- Covers the left side of an indoor drive base between two sliding end bumpers, and guides them.
- Datum: the base's middle at floor level; x forward, y left, z up.
- Frame brackets: faces at y = 285.5, M4 threads at x = ±103, z = 109 and 136. Floor bracket: top at z = 34, screw from below at x = -82, y = 273.
- Deck: rests at z = 150, with M4 screws from above at x = -155, 0 and 155, y = 273.
- Drive wheel: reaches out to y = 282.7.
- Bumpers: inner faces at y = 288. Each has three 7.1 mm runners at x = ±188, ±153, ±203 and z = 142, 84, 52. They move 8 mm towards the middle, and 1.5 mm outward for setting.
- Stop button: 16 mm thread at x = -120, z = 124.
- Guard bar: 12 × 34 × 4 mm, upright against the panel's inner face at x = -128.5, with M4 threads at z = 43 and 65.
- 300 yearly.

Only 5.3 mm lies between the wheel and the bumpers' inner faces, so the panel must be thin and flat there. I use 2 mm DC01, laser-cut, folded and powder coated. The cut edges are drawn square; they are brushed to a 0.3 mm radius before coating, because hands reach them and powder thins on a sharp edge. It leaves 2.8 mm to the wheel and 0.5 to the bumpers.

The top edge folds in by 24 mm. That flange stiffens the sheet, carries the deck and holds clinched nuts for its three screws. It stops at x = ±166, and the sheet runs on flat to ±215 behind the bumpers.

There, six slots 16.6 × 7.4 mm guide the runners. Their length is the runner's 7.1 plus 8 of stroke and 1.5 of setting, so the slot's end is also the bumper's stop.

Behind the wheel a foot 16 mm wide folds in onto the floor bracket and holds the lower edge. Low at the rear is a cut-out of 56 × 28 mm, with ears for a bar across it.

CAD program (CadQuery, mm):

```python
"""Left panel."""

import cadquery as cq

SIDES = (1, -1)  # left, right; also front, rear
CLEAR = {3: 3.4, 4: 4.5, 5: 5.5, 6: 6.6, 8: 9}  # clearance holes by thread
SKIN, SKIN_BEND = 2, 2
FLANK = 290
STROKE, SLIDE_PLAY = 8, 0.5  # each end shell is a sprung bumper that gives this far
RELIEF = 3
DECK_Z = 150
SHELL_SCREWS = [(188, 142), (153, 84), (203, 52)]
PANEL_HALF, PANEL_LOW, PANEL_FLANGE, FLANGE_HALF = 215, 33, 24, 166
PANEL_Y = FLANK - SKIN - SLIDE_PLAY
PANEL_SCREW_X, PANEL_SCREW_Z = 103, (109, 136)  # two on each frame bracket
CUTOUT_AT, CUTOUT_W, CUTOUT_H = (-124, 54), 56, 28
GUARD_AT, GUARD, GUARD_SCREWS = (-128.5, CUTOUT_AT[1]), (12, 34, 4), 22  # the bar across the cut-out
STAY_X, STAY_W = -82, 16  # the foot's middle and width, behind the wheel
STOP_AT = (-120, 124)
STOP_THREAD = 16
DECK_SCREW_X, DECK_SCREW_Y = (-155, 0, 155), 273
CLINCH_HOLE = 5.4
RUNNER_D = 7.1
RUNNER_PLAY = 0.3
SETTING = 1.5
FLOOR_Z = 30
FLOOR_T = 4
FLOOR_TOP = FLOOR_Z + FLOOR_T


def folded(web_z, flange_z, half_width):
    """A bent sheet: the web stands on y = 0 from web_z to flange_z, where the flange turns inward."""
    inner_z = flange_z + (SKIN if web_z > flange_z else -SKIN)
    return (
        cq.Workplane("YZ")
        .polyline([
            (0, web_z), (0, flange_z), (-PANEL_FLANGE, flange_z),
            (-PANEL_FLANGE, inner_z), (-SKIN, inner_z), (-SKIN, web_z),
        ])
        .close()
        .extrude(half_width, both=True)
        .edges(cq.selectors.NearestToPointSelector((0, 0, flange_z)))
        .fillet(SKIN_BEND + SKIN)
        .edges(cq.selectors.NearestToPointSelector((0, -SKIN, inner_z)))
        .fillet(SKIN_BEND)
    )


def both(*half):
    """The points of a half outline, and their mirror image in x."""
    return [*half, *[(-x, z) for x, z in reversed(half)]]


def along(at, size):
    """Two screws that lie size = (dx, dy) apart."""
    return [(at[0] + s * size[0] / 2, at[1] + s * size[1] / 2) for s in SIDES]


GUARD_HOLES = along(GUARD_AT, (0, GUARD_SCREWS))


def side_panel():
    """The left one, with its outer face on y = 0."""
    bend_z, foot_z = DECK_Z - SKIN - SKIN_BEND, FLOOR_TOP + SKIN + SKIN_BEND
    relief_z = bend_z - 3

    # wings behind the shells, with a relief beside the bend
    wings = (
        cq.Workplane("XZ")
        .polyline(both(
            (PANEL_HALF, PANEL_LOW), (PANEL_HALF, DECK_Z - 0.5), (FLANGE_HALF + 3, DECK_Z - 0.5),
            (FLANGE_HALF + 3, relief_z), (FLANGE_HALF, relief_z), (FLANGE_HALF, bend_z),
        ))
        .close()
        .extrude(SKIN)
        .edges("|Y")
        .filter(lambda e: abs(e.Center().z - relief_z) < 0.1)
        .fillet(1.4)
        .edges("|Y")
        .filter(lambda e: abs(abs(e.Center().x) - PANEL_HALF) < 0.1)
        .fillet(3)
    )

    ears = (  # ears for the guard bar
        cq.Workplane("XZ")
        .pushPoints(along(GUARD_AT, (0, GUARD_SCREWS + GUARD[0])))
        .slot2D(2 * GUARD[0], GUARD[0], 90)
        .extrude(SKIN)
    )
    cutout = (
        cq.Workplane("XZ")
        .center(*CUTOUT_AT)
        .rect(CUTOUT_W, CUTOUT_H)
        .extrude(SKIN)
        .edges("|Y")
        .fillet(5)
        .cut(ears)
    )

    panel = (
        folded(PANEL_LOW, DECK_Z, FLANGE_HALF)
        .union(wings)
        .cut(cutout)
        .copyWorkplane(cq.Workplane("XZ"))
        # the shells' runners slide here
        .pushPoints([(s * (x - (STROKE - SETTING) / 2), z) for s in SIDES for x, z in SHELL_SCREWS])
        .slot2D(STROKE + SETTING + RUNNER_D, RUNNER_D + RUNNER_PLAY)
        .cutBlind(SKIN)
        .pushPoints([*GUARD_HOLES, *[(s * PANEL_SCREW_X, z) for s in SIDES for z in PANEL_SCREW_Z]])
        .circle(CLEAR[4] / 2)
        .cutBlind(SKIN)
        .pushPoints([STOP_AT])
        .circle(STOP_THREAD / 2 + 0.1)
        .cutBlind(SKIN)
        # room for the foot's bend, with a relief on each side
        .pushPoints([(STAY_X, foot_z / 2)])
        .rect(STAY_W + 2 * SKIN, foot_z)
        .cutBlind(SKIN)
        .pushPoints(along((STAY_X, foot_z), (STAY_W + SKIN, 0)))
        .slot2D(2 * RELIEF, SKIN, 90)
        .cutBlind(SKIN)
    )

    foot = folded(foot_z + RELIEF, FLOOR_TOP, STAY_W / 2).translate((STAY_X, 0, 0))  # lies on the floor bracket
    return (
        panel.union(foot)
        .copyWorkplane(cq.Workplane("XY", origin=(0, 0, DECK_Z)))
        .pushPoints([(x, DECK_SCREW_Y - PANEL_Y) for x in DECK_SCREW_X])
        .hole(CLINCH_HOLE, SKIN)
        .copyWorkplane(cq.Workplane("XY", origin=(0, 0, FLOOR_TOP + SKIN)))
        .pushPoints([(STAY_X, DECK_SCREW_Y - PANEL_Y)])
        .hole(CLINCH_HOLE, SKIN)
    )


result = side_panel()
```
